This part closes the rear of an actuator's belt housing and carries the lug through which all thrust reaches the machine: 3 kN, push and pull. Take the screw's axis on the housing's rear face as datum. The face runs from x = -37.5 to 124.5 mm and y = ±37.5 mm, with 5 mm corner radii, and is open within 32 mm of the datum and, for a belt, on to x = 112 mm, or 122 mm beyond y = ±22. It has M5 threads, 12 mm deep, at (-31.5, ±18.5), (43.5, ±31.5) and (118.5, ±12), and 4 mm dowels standing 5 mm proud at (-18.5, 32.5) and (118.5, 0). The screw's end stops 1 mm inside the face. The lug's base, 32 x 25.8 mm, sits centred on the axis with M6 threads at x = ±10 and similar dowels at y = ±8. 400 a year, indoors.

A pull on the lug bends the plate between the screws at x = -31.5 and 43.5. The moment peaks at 42 N m beside the lug's right-hand screw. With 12 mm of 6061 and the 11 mm counterbore taken out of the width, that is about 27 MPa. The most loaded M5 carries 870 N.

The lug's screws go in from the inside, with counterbores 6.5 mm deep, so their heads stay clear of the turning screw end. The cover's own screws sink 5.5 mm into the outer face. Blind dowel holes of 4.03 mm slip over the pins and place housing and lug, which the clearance holes can't do.

A pocket of 60 x 62 mm, 7 mm deep, takes 70 g out of the inner face. It starts at x = 51, beyond the span that carries the lug. The plate is milled from both sides and black anodised.

The model, in CadQuery:

```python
"""Cover. x and y run from the screw's axis, as in the brief; z = 0 is the outer face, and the inner face at z = 12 lies on the housing."""

import cadquery as cq

SIDE, CORNER, EDGE = 75, 5, 0.5  # height along y, corner radius and edge break
COVER_T = 12
HOUSING_W = 162
CLEAR = {3: 3.4, 4: 4.5, 5: 5.5, 6: 6.6}
SINK_D = 11
COVER_SCREWS = [(x, j * y) for x, y in ((-31.5, 18.5), (43.5, 31.5), (118.5, 12)) for j in (1, -1)]
COVER_DOWELS = [(-18.5, 32.5), (118.5, 0)]
COVER_SINK_D = 9.5
COVER_SINK = 5.5
COVER_POCKET_X, COVER_POCKET, COVER_POCKET_DEPTH = 81, (60, 62, 10), 7
DOWEL_D = 4
DOWEL_SLIP_D = 4.03
DOWEL_DEPTH = 5
LUG_SINK = 6.5
LUG_SCREWS, LUG_DOWELS = [(-10, 0), (10, 0)], [(0, -8), (0, 8)]


def rounded_block(x, z, width, height, radius, depth):
    """A block with rounded upright edges, centred on (x, 0) and standing on z."""
    return (
        cq.Workplane("XY", origin=(x, 0, z))
        .box(width, height, depth, centered=(True, True, False))
        .edges("|Z")
        .fillet(radius)
    )


cover = rounded_block((HOUSING_W - SIDE) / 2, 0, HOUSING_W, SIDE, CORNER, COVER_T)
cover = cover.faces("|Z").edges().chamfer(EDGE)
cover = cover.cut(
    rounded_block(COVER_POCKET_X, COVER_T - COVER_POCKET_DEPTH, *COVER_POCKET, COVER_POCKET_DEPTH)
)
cover = (
    cover.faces("<Z")
    .workplane(origin=(0, 0, 0))
    .pushPoints(COVER_SCREWS)
    .cboreHole(CLEAR[5], COVER_SINK_D, COVER_SINK)
)
cover = (
    cover.faces(">Z")
    .workplane(origin=(0, 0, COVER_T))
    .pushPoints(LUG_SCREWS)
    .cboreHole(CLEAR[6], SINK_D, LUG_SINK)
)
for face, z, spots in ((">Z", COVER_T, COVER_DOWELS), ("<Z", 0, LUG_DOWELS)):
    cover = (
        cover.faces(face)
        .workplane(origin=(0, 0, z))
        .pushPoints(spots)
        .cskHole(DOWEL_SLIP_D, DOWEL_SLIP_D + 2 * 0.3, 90, depth=DOWEL_DEPTH + 0.5)
        .pushPoints(spots)
        .hole(DOWEL_D - 0.2, DOWEL_DEPTH + 1.5)
    )

result = cover
```
